In a two-axis camera stabiliser, this link joins the roll motor's turning face to the tilt motor's fixed base, which may run at 71 °C. From the roll axis on that face (x forward, y left), the roll motor, 27.6 mm across, extends rearward with four M3 threads on a 12 mm circle; a fixed head ends at x = −11.5, with a peg 16° wide on +y that reaches x = −7.9 and radius 17.6 mm and must stop roll at ±45°; below the head its arm, 32 mm wide, has a crank that slopes forward from x = −12.7 at z = −31.7 to x = −2.2 at z = −42.2, and the link must clear it at full roll; the tilt motor's axis is at x = 38.2, its base at y = 39.3 facing inward, with M3 threads in pairs 16 and 19 mm apart. A finger on the camera's holder, out to y = 28.3 and 10 to 18 mm ahead of the tilt axis at z = −5.2 to 11.5, must stop at ±100°, seven thin leads pass along the link, and 10 N may act at x = 36.5, y = −17; it should be light, at 200 a year.

The load acts far from the corner between the two motors and twists the link, so yoke and beam are closed or nearly closed boxes, with walls of 1.3 to 2 mm. That keeps them light too, though the yoke's end, from y = 41.8 to 49, is solid. ABS stands the motor's heat.

The hub, 31.6 mm across, covers the front of the roll motor's bell. The yoke runs out to y = 49 and the beam forward to the tilt motor. The beam is 26.8 mm high, its top only 11 mm above the axis.

The tilt motor's base sits 8.5 mm deep in a cradle that is open above. Its screw heads sink into a 4.5 mm plate, which leaves 3 mm under them.

A groove of 106° takes the 16° peg and gives ±45°. The beam's flanges end on slanted faces that meet the finger at ±100°.

It is printed on its lower flange, so the layers run round the corner, and the box roofs are short bridges. The upper flange juts 6.8 mm inward from the beam's inner wall with nothing under it, so it is printed on support, as are the round undersides of hub and cradle. Windows of at least 8 × 5.2 mm pass the leads and their plugs.

The model, in FreeCAD:

```python
"""Roll arm. Origin: the roll axis, on the bell's face. ARM_X, YOKE_X, ROLL_X and PITCH_X count from 5 mm ahead of it."""

import math

import FreeCAD as App
import Part
from FreeCAD import Vector


def polar(radius, angle):
    return radius * math.cos(math.radians(angle)), radius * math.sin(math.radians(angle))


WALL = 2.0
PUSH = 0.2  # a side, round the end of the roll motor's shaft
M3_CLEAR = 3.4
M3_SINK = 6.8
TIE_BAR = 3.4
TIE_SLOT = (1.4, 3.2)
MOTOR_L = 23.5
SHAFT_D = 3.0
BASE_HOLES = [polar(r, a) for r, a in ((8, 45), (9.5, 135), (8, 225), (9.5, 315))]
BELL_HOLES = [polar(6, a) for a in (45, 135, 225, 315)]
SEAT_T, SEAT_D, RUN_D, SHAFT_HOLE = 3.0, 28.0, 29.0, 7.0
SAG = 0.3  # relief in the roof of a seat that is printed lying
ROLL_STOP, PITCH_STOP = 45, 100
PEG_ANGLE, PEG_R, PEG_H, PEG_PLAY = 16, 17.6, 3.6, 0.5  # the fixed head's peg, in a groove of the yoke
FINGER_ZS = (-5.2, 11.5)
FLANGE_Y = 24.0
ARM_X = -31.5
ARM_T = 13.8
HEAD_RISE = 1.2
LEAD_WINDOW = (8.0, 5.2)  # a plug passes each window
HUB_D, HUB_L, HUB_EDGE, HUB_GAP = 31.6, 14.5, 1.2, 1.0
YOKE_X, YOKE_L, YOKE_END_R = ARM_X + ARM_T + HEAD_RISE + HUB_GAP, 49.0, 18.0
YOKE_RELIEF, RELIEF_YS = 6.5, (28.0, 40.3)  # clears the crank at full roll
ROLL_X = ARM_X + SEAT_T + MOTOR_L  # the roll motor's bell face
PITCH_X = 33.2  # through the centre of mass of cage and camera
BEAM_TOP = 11.0  # above the axes: the beam lies lower than the hub and the pitch motor
BEAM_T, BEAM_EDGE, BEAM_GUSSET, HAUNCH, CORBEL = 13.0, 0.8, 5.0, 5.0, 3.0
CRADLE_T, CRADLE_MOUTH, HEAD_BORE = 4.5, 20.0, 6.2  # the plate behind the pitch motor sinks its screws' heads
SHELL, SKIN = 1.6, 1.3  # outer and inner walls of the two boxes, kept light for the roll balance
ENTRY_Y, WAY_Z, WEB_TIE_XS = 33.5, 5.5, (7.0, 20.8)  # the leads' way along the beam
EXIT_X = sum(WEB_TIE_XS) / 2
CAMERA_W = 59.0
CAMERA_PLAY = 0.3
CAMERA_Y = -17.0  # off the roll axis, to balance the pitch motor
NEST_W = CAMERA_W + 2 * CAMERA_PLAY
PITCH_Y = CAMERA_Y + NEST_W / 2 + SEAT_T  # the pitch motor's bell face
PITCH_BASE_Y = PITCH_Y + MOTOR_L
WEB_Y = PITCH_BASE_Y + CRADLE_T  # the outer face of the roll arm's beam
X_DIR, Y_DIR = Vector(1, 0, 0), Vector(0, 1, 0)


def block(xs, ys, zs):
    """A box between two values on each axis."""
    return Part.makeBox(xs[1] - xs[0], ys[1] - ys[0], zs[1] - zs[0], Vector(xs[0], ys[0], zs[0]))


def outline(points):
    return Part.Face(Part.makePolygon(points + points[:1]))


def prism_x(points, start, length):
    """An outline of (y, z) points, drawn out along X."""
    return outline([Vector(start, y, z) for y, z in points]).extrude(X_DIR * length)


def prism_y(points, start, length):
    """An outline of (x, z) points, drawn out along Y."""
    return outline([Vector(x, start, z) for x, z in points]).extrude(Y_DIR * length)


def about(middle, size):
    return middle - size / 2, middle + size / 2


def sector(x, radii, angles):
    """A piece of a ring."""
    (inner, outer), (start, end) = radii, angles
    middle = (start + end) / 2
    a, b, c = [Vector(x, *polar(inner, angle)) for angle in (start, middle, end)]
    d, e, f = [Vector(x, *polar(outer, angle)) for angle in (start, middle, end)]
    curves = [Part.Arc(a, b, c), Part.LineSegment(c, f), Part.Arc(f, e, d), Part.LineSegment(d, a)]
    return Part.Face(Part.Wire([curve.toShape() for curve in curves]))


def tie_slots(x):
    """Two slots through the web, either side of a cable tie's bar."""
    return [block(about(x, TIE_SLOT[1]), (WEB_Y - WALL, WEB_Y),
                  about(WAY_Z + side * (TIE_BAR + TIE_SLOT[0]) / 2, TIE_SLOT[0])) for side in (-1, 1)]


def yoke_outline(inset, x):
    """The roll arm seen from behind: the hub's circle drawn out to a rounded end."""
    half, radius, corner = HUB_D / 2 - inset, YOKE_END_R - inset, 8 - inset
    middle = YOKE_L - YOKE_END_R
    # Centre of the upper corner's fillet, tangent to the side and to the end
    z = half - corner
    y = middle + math.sqrt((radius - corner)**2 - z**2)
    angle = math.degrees(math.atan2(z, y - middle))
    end_y, end_z = polar(radius, angle)
    mid_y, mid_z = polar(corner, (90 + angle) / 2)
    top, bottom = Vector(x, 0, half), Vector(x, 0, -half)
    side_top, side_bottom = Vector(x, y, half), Vector(x, y, -half)
    end_top, end_bottom = Vector(x, middle + end_y, end_z), Vector(x, middle + end_y, -end_z)
    curves = [
        Part.Arc(top, Vector(x, -half, 0), bottom),
        Part.LineSegment(bottom, side_bottom),
        Part.Arc(side_bottom, Vector(x, y + mid_y, -z - mid_z), end_bottom),
        Part.Arc(end_bottom, Vector(x, YOKE_L - inset, 0), end_top),
        Part.Arc(end_top, Vector(x, y + mid_y, z + mid_z), side_top),
        Part.LineSegment(side_top, top),
    ]
    return Part.Face(Part.Wire([curve.toShape() for curve in curves]))


def base_seat(x, y):
    """The pocket and holes for a motor's base, whose mounting face lies at y and looks along -Y."""
    tools = [
        Part.makeCylinder(SEAT_D / 2, HUB_L, Vector(x, y - HUB_L, 0), Y_DIR),
        Part.makeCylinder(RUN_D / 2, MOTOR_L, Vector(x, y - 2 - MOTOR_L, 0), Y_DIR),
        Part.makeCylinder(SHAFT_HOLE / 2, CRADLE_T, Vector(x, y, 0), Y_DIR),
    ]
    for a, b in BASE_HOLES:
        tools.append(Part.makeCylinder(M3_CLEAR / 2, SEAT_T, Vector(x + b, y, -a), Y_DIR))
        tools.append(Part.makeCylinder(HEAD_BORE / 2, CRADLE_T, Vector(x + b, y + SEAT_T, -a), Y_DIR))
    return tools


def bell_seat(depth):
    """Four countersunk holes and the pilot for the shaft's end, from the bell's face at x = 0."""
    sink = (M3_SINK - M3_CLEAR) / 2
    tools = [Part.makeCylinder(SHAFT_D / 2 + PUSH, 1.2, Vector(0, 0, 0), X_DIR)]
    for y, z in BELL_HOLES:
        tools.append(Part.makeCylinder(M3_CLEAR / 2, SEAT_T, Vector(0, y, z), X_DIR))
        tools.append(Part.makeCone(M3_CLEAR / 2, M3_SINK / 2, sink, Vector(SEAT_T - sink, y, z), X_DIR))
        tools.append(Part.makeCylinder(M3_SINK / 2, depth - SEAT_T, Vector(SEAT_T, y, z), X_DIR))
    return tools


rear, reach, half, rim = YOKE_X - ROLL_X, PITCH_X - ROLL_X, HUB_D / 2, WEB_Y - BEAM_T
front, web, groove_r, groove_l = rear + HUB_L, WEB_Y - WALL, PEG_R + PEG_PLAY, PEG_H - HUB_GAP + PEG_PLAY

# Yoke; its hub covers the roll motor's bell
arm = yoke_outline(0, rear).extrude(X_DIR * HUB_L)
arm = arm.makeChamfer(HUB_EDGE, [e for e in arm.Edges if abs(e.CenterOfMass.x - front) < 1e-4])
arm = arm.makeChamfer(0.5, [e for e in arm.Edges if abs(e.CenterOfMass.x - rear) < 1e-4])
relief = [(rear, -half), (rear + YOKE_RELIEF, -half), (rear, YOKE_RELIEF - half)]
arm = arm.cut(prism_y(relief, RELIEF_YS[0], RELIEF_YS[1] - RELIEF_YS[0]))

# The space below the top of beam and cradle, with the bevel along their outer edge
below = prism_x([(0, BEAM_TOP), (WEB_Y - BEAM_EDGE, BEAM_TOP), (WEB_Y + HUB_D, BEAM_TOP - BEAM_EDGE - HUB_D),
                 (0, BEAM_TOP - BEAM_EDGE - HUB_D)], rear, reach - rear + HUB_D)

# Low beam; the ends of its flanges stop the cage's finger
plan = [(0, FLANGE_Y - BEAM_GUSSET - front), (front + BEAM_GUSSET, FLANGE_Y), (reach, FLANGE_Y), (reach, WEB_Y), (0, WEB_Y)]
beam = yoke_outline(0, 0).extrude(X_DIR * reach)
beam = beam.common(outline([Vector(x, y, -HUB_D) for x, y in plan]).extrude(Vector(0, 0, 2 * HUB_D)))
beam = beam.common(below)
lower, upper = [[App.Rotation(Vector(0, -1, 0), side * PITCH_STOP).multVec(Vector(radius, 0, z)) + Vector(reach, 0, 0)
                 for radius in (half / 2, 2 * half)] for side, z in zip((-1, 1), FINGER_ZS)]
swept = [*upper, Vector(reach, 0, HUB_D), Vector(reach, 0, -HUB_D), *reversed(lower)]
beam = beam.cut(outline(swept).extrude(Y_DIR * rim))
arm = arm.fuse(beam).removeSplitter()

# Yoke and beam are boxes, stiff in twist; their roofs are short bridges that need no support
end = [(YOKE_L, -half), (YOKE_L, half), (web - HAUNCH, half), (web, half - HAUNCH), (web, -half)]
floor = [(rear, -half), (rear + YOKE_RELIEF + 3, -half), (rear, YOKE_RELIEF + 3 - half)]
room = yoke_outline(SHELL, rear + SHELL).extrude(X_DIR * (reach - rear - SHELL))
for solid in (
    block((rear, front), (-half, groove_r + SKIN), (-half, half)),
    prism_x(end, rear, reach - rear),
    block((front - SKIN, front), (0, WEB_Y), (-half, half)),
    block((front, reach), (0, WEB_Y), (BEAM_TOP - SHELL, half)),
    block((front, reach), (rim, rim + SKIN), (-half, half)),
    block((reach - half / math.sqrt(2), reach), (rim, WEB_Y), (-half, half)),
    prism_y(floor, RELIEF_YS[0] - SHELL, YOKE_L),
):
    room = room.cut(solid)
arm = arm.cut(room.removeSplitter())

# Cradle for the pitch motor's base, open above
cradle = Part.makeCylinder(half, BEAM_T, Vector(reach, rim, 0), Y_DIR)
cradle = cradle.makeChamfer(HUB_EDGE, [e for e in cradle.Edges if abs(e.CenterOfMass.y - WEB_Y) < 1e-4])
cradle = cradle.common(below)
arm = arm.fuse(cradle).removeSplitter()
arm = arm.cut(block(about(reach, CRADLE_MOUTH), (rim, PITCH_BASE_Y), (0, BEAM_TOP)))

# For the leads: two windows through the yoke, an opening in the beam's inner wall, a slot to the motor, a window in the web and tie slots
way = about(WAY_Z, LEAD_WINDOW[1])
(left, right), eave = WEB_TIE_XS, way[1] - CORBEL
side = [(left, 0), (right, 0), (right, eave), (right - CORBEL, way[1]), (left + CORBEL, way[1]), (left, eave)]
leads = [
    block((rear, rear + SHELL), about(ENTRY_Y, LEAD_WINDOW[0]), way),
    block((front - SKIN, front), (rim + SKIN, web), way),
    prism_y(side, rim, SKIN),
    block((left, reach), (rim, PITCH_BASE_Y), about(0, TIE_BAR)),
    block(about(EXIT_X, LEAD_WINDOW[0]), (web, WEB_Y), way),
]
for x in WEB_TIE_XS:
    leads += tie_slots(x)
for solid in leads:
    arm = arm.cut(solid)

# Groove whose ends meet the fixed head's peg
groove = sector(rear, (SEAT_D / 2 - 1, groove_r), about(0, 2 * ROLL_STOP + PEG_ANGLE))
arm = arm.cut(groove.extrude(X_DIR * groove_l))

# Motor seats
seat_r = SEAT_D / 2
seat = [
    Part.Arc(Vector(0, -seat_r, 0), Vector(0, 0, -seat_r), Vector(0, seat_r, 0)),
    Part.LineSegment(Vector(0, seat_r, 0), Vector(0, seat_r, SAG)),
    Part.Arc(Vector(0, seat_r, SAG), Vector(0, 0, seat_r + SAG), Vector(0, -seat_r, SAG)),
    Part.LineSegment(Vector(0, -seat_r, SAG), Vector(0, -seat_r, 0)),
]
arm = arm.cut(Part.Face(Part.Wire([curve.toShape() for curve in seat])).extrude(X_DIR * -HUB_L))
for solid in bell_seat(front) + base_seat(reach, PITCH_BASE_Y):
    arm = arm.cut(solid)

result = arm.removeSplitter()
Part.show(result)
```
